Turning this part selects gas, shut or air in a three-way valve on a vacuum chamber. It is the valve's closing member together with the shaft to its handle. Origin: the centre of the closing member, z toward the handle.

- Always open to the chamber port at -z; connects it to gas at +x or air at -x, and to neither when its side opening faces -y.
- The ports end in fixed tubes of 2.2 bore and 3 outside, 3.4 from the origin. Don't touch them.
- PTFE packing surrounds it, in a 9 diameter pocket from z -5 to 5, and grips it against 1 bar.
- The shaft passes 4.1 bores in the gland, the bolt above it and the handle's hub.
- The hub spans z 17.3 to 27.5, where the handle closes it. An M3 set screw bears from +y at z 24.
- Friction torque 0.3 N·m; end stops are elsewhere.
- Dry gas, oxygen included; 400 a year.

Ball and stem are one piece, so there is no joint to leak or to add play between handle and port. 17-4PH stainless is strong enough for a thin stem and doesn't corrode against the packing. The stem is turned first, then held in a collet while the ball is turned true to it.

A 6.5 mm ball leaves 1.25 mm of packing round it in the pocket and clears the tubes' ends by 0.3 mm. The 4 mm stem runs in the 4.1 bores. At 0.3 N·m even a 3.5 mm round, which fits inside the section at the flat, sees 300/(π × 3.5³/16) = 36 MPa.

The passage is an L. A 2.8 mm hole rises from below to 1.4 mm past the centre, so the 2.5 mm side hole toward -y opens fully into it. Both are wider than the tubes' 2.2 mm.

From z 21.5 to the top a flat, 1.5 mm from the axis, faces +y. The set screw bears on it and fixes the handle's angle.

CAD program (build123d, mm):

```python
"""Ball stem. Ball and stem in one, with an L passage from below to -y"""

from build123d import *

DRILL_POINT = 0.3
BALL_D = 6.5
STEM_D = 4
STEM_FLAT = 1.5
ORIFICE = 2.5
BALL_BORE = 2.8
BALL_BORE_Z = 1.4
STEM_EDGE = 0.3
HANDLE_Z = 20.5
HANDLE_SOCKET = 7
STEM_TOP = HANDLE_Z + HANDLE_SOCKET
UP = (Align.CENTER, Align.CENTER, Align.MIN)


def section(*points):
    """A half section of (radius, z) or (radius, z, corner radius) points, to revolve about z."""
    with BuildSketch(Plane.XZ) as sketch:
        with BuildLine():
            Polyline(*[p[:2] for p in points], close=True)
        make_face()
        for r, z, corner in [p for p in points if len(p) == 3]:
            fillet(sketch.vertices().sort_by_distance((r, z, 0))[0], corner)
    return sketch.sketch


def drilled(d, depth):
    """The room that a drill leaves from z = 0 down, with its point."""
    with BuildPart(mode=Mode.PRIVATE) as room:
        revolve(section((0, 0), (d / 2, 0), (d / 2, -depth), (0, -depth - DRILL_POINT * d)))
    return room.part


riser = drilled(BALL_BORE, BALL_D / 2 + BALL_BORE_Z)
with BuildPart() as stem:
    Sphere(BALL_D / 2)
    Cylinder(STEM_D / 2, STEM_TOP, align=UP)
    chamfer(stem.edges().group_by(Axis.Z)[-1], STEM_EDGE)
    with Locations(Location((0, 0, -BALL_D / 2), (180, 0, 0))):
        add(riser, mode=Mode.SUBTRACT)
    with Locations(Rot(90, 0, 0)):
        Cylinder(ORIFICE / 2, BALL_D, align=UP, mode=Mode.SUBTRACT)
    with Locations((0, STEM_FLAT, HANDLE_Z + 1)):
        Box(STEM_D, STEM_D, HANDLE_SOCKET, align=(Align.CENTER, Align.MIN, Align.MIN), mode=Mode.SUBTRACT)

result = stem.part
```
